Under the outlet of a wall coffee grinder hangs a glass cup that the user pulls straight out toward the room. We need the part that holds it.

Distances are from the wall board's face. The outlet is a flat iron face pointing down, with two M4 threads 38 mm out and 16 mm either side of the middle; their mouths are countersunk to 6.2 mm. Grounds fall through an 18 mm wide chute, mostly between 29 and 38 mm out. The cup's rim is 69.6 mm wide, 65.5 mm deep and 7.4 mm high, with 8 mm corners. Below the rim the cup is 57 mm wide. Its rim should rest about 5 mm from the board, in the same place every time.

A full cup weighs about 0.2 kg. Screws are M4 x 8 countersunk, heads 7.5 mm. Kitchen damp. 20,000 a year.

Plate, rails and stops can all come from one blank, so I fold the holder from 1.2 mm DC01 sheet in a progressive die and paint it.

The plate lies against the outlet and covers the cup's mouth. Its sides fold down and inward into rails. They leave 70.6 mm for the 69.6 mm rim, 8.1 mm for its 7.4 mm height, and a 59 mm opening for the 57 mm cup. The cup slides easily and cannot drop.

At the rear, folded tabs stop the rim. Its 8 mm corners end the straight edge 26.8 mm from the middle, so each tab has a broad foot that reaches in to 15 mm and meets the straight part. Slits and reliefs part the tabs from the rails, so each folds on its own.

A 19 mm square window lets the grounds through. The sheet is thinner than a screw head, so each head bears in a countersunk 6.2 mm hole and its lower end dips into the countersunk mouth of the thread.

The part in FreeCAD (millimetres):

```python
"""Holder. A plate in the XY plane, with a rail along each side and a stop at the rear end of each rail.

Drawn upside down: z = 0 lies against the outlet and +Z points down in use.
+X points toward the room; x = 0 is 3.5 mm from the board's face.
HOLDER_Z and HOLDER_SCREW_Z count from a plane 51 mm from that face.
"""

import math
import FreeCAD as App
import Part
from FreeCAD import Vector

SHEET, BEND_R, RELIEF, SLIT = 1.2, 1, 3, 0.4
HOLDER_W, HOLDER_L, HOLDER_H, HOLDER_Z, RAIL_W, STOP_L = 73, 67, 10.5, -47.5, 7, 8
WINDOW_W, WINDOW_H, STOP_Y = 19, 19, 15
HOLDER_SCREW_Y, HOLDER_SCREW_Z, HOLDER_HOLE, HOLDER_SINK = 16, -13, 6.2, 7.9

half, outer, reach = HOLDER_W / 2, BEND_R + SHEET, HOLDER_W / 2 - RAIL_W
X, Y, Z = Vector(1, 0, 0), Vector(0, 1, 0), Vector(0, 0, 1)


def hook(origin, across, start, fold, tip):
    way = math.copysign(1, fold - start)
    bend, inside = fold - way * outer, fold - way * SHEET
    top = HOLDER_H - outer
    diagonal = math.sqrt(0.5)
    out, inn = outer * diagonal, BEND_R * diagonal

    def at(u, z):
        return origin + across * u + Z * z

    def line(a, b):
        return Part.LineSegment(at(*a), at(*b)).toShape()

    def arc(a, middle, b):
        return Part.Arc(at(*a), at(*middle), at(*b)).toShape()

    return Part.Face(Part.Wire([
        line((start, 0), (bend, 0)),
        arc((bend, 0), (bend + way * out, outer - out), (fold, outer)),
        line((fold, outer), (fold, top)),
        arc((fold, top), (bend + way * out, top + out), (bend, HOLDER_H)),
        line((bend, HOLDER_H), (tip, HOLDER_H)),
        line((tip, HOLDER_H), (tip, HOLDER_H - SHEET)),
        line((tip, HOLDER_H - SHEET), (bend, HOLDER_H - SHEET)),
        arc((bend, HOLDER_H - SHEET), (bend + way * inn, top + inn), (inside, top)),
        line((inside, top), (inside, outer)),
        arc((inside, outer), (bend + way * inn, outer - inn), (bend, SHEET)),
        line((bend, SHEET), (start, SHEET)),
        line((start, SHEET), (start, 0)),
    ]))


low = Part.makeBox(2 * HOLDER_L, 2 * HOLDER_W, HOLDER_H - RELIEF, Vector(-HOLDER_L, -HOLDER_W, 0))

# rail
holder = hook(Vector(STOP_L + SLIT, 0, 0), Y, 0, half, reach).extrude(X * (HOLDER_L - STOP_L - SLIT))

# plate and side wall beside the stop
holder = holder.fuse(hook(Vector(outer, 0, 0), Y, 0, half, reach).extrude(X * STOP_L).common(low))
holder = holder.fuse(
    Part.makeBox(STOP_L + SLIT - RELIEF / 2, SHEET, HOLDER_H - RELIEF, Vector(0, half - SHEET, RELIEF))
)

# stop
stop = hook(Vector(0, reach, 0), X, RELIEF, 0, STOP_L)
holder = holder.fuse(stop.extrude(Y * (RAIL_W - SHEET - SLIT)))

# the stop's broad foot, which the cup's rim meets
holder = holder.fuse(stop.extrude(Y * (STOP_Y - reach)).common(low))

holder = holder.cut(Part.makeBox(2 * RELIEF, 2 * RELIEF, 2 * RELIEF, Vector(-RELIEF, half - RELIEF, -RELIEF)))

screw_x = HOLDER_SCREW_Z - HOLDER_Z
holder = holder.cut(Part.makeCylinder(HOLDER_HOLE / 2, SHEET, Vector(screw_x, HOLDER_SCREW_Y, 0)))
holder = holder.cut(
    Part.makeCone(HOLDER_SINK / 2, 0, HOLDER_SINK / 2, Vector(screw_x, HOLDER_SCREW_Y, SHEET), Vector(0, 0, -1))
)
holder = holder.removeSplitter()
holder = holder.fuse(holder.mirror(Vector(0, 0, 0), Y))

window = Part.makeBox(WINDOW_H, WINDOW_W, SHEET, Vector(screw_x - WINDOW_H / 2, -WINDOW_W / 2, 0))
window = window.makeFillet(2, [e for e in window.Edges if abs(e.tangentAt(e.FirstParameter).z) > 0.9])

result = holder.cut(window).removeSplitter()
Part.show(result)
```
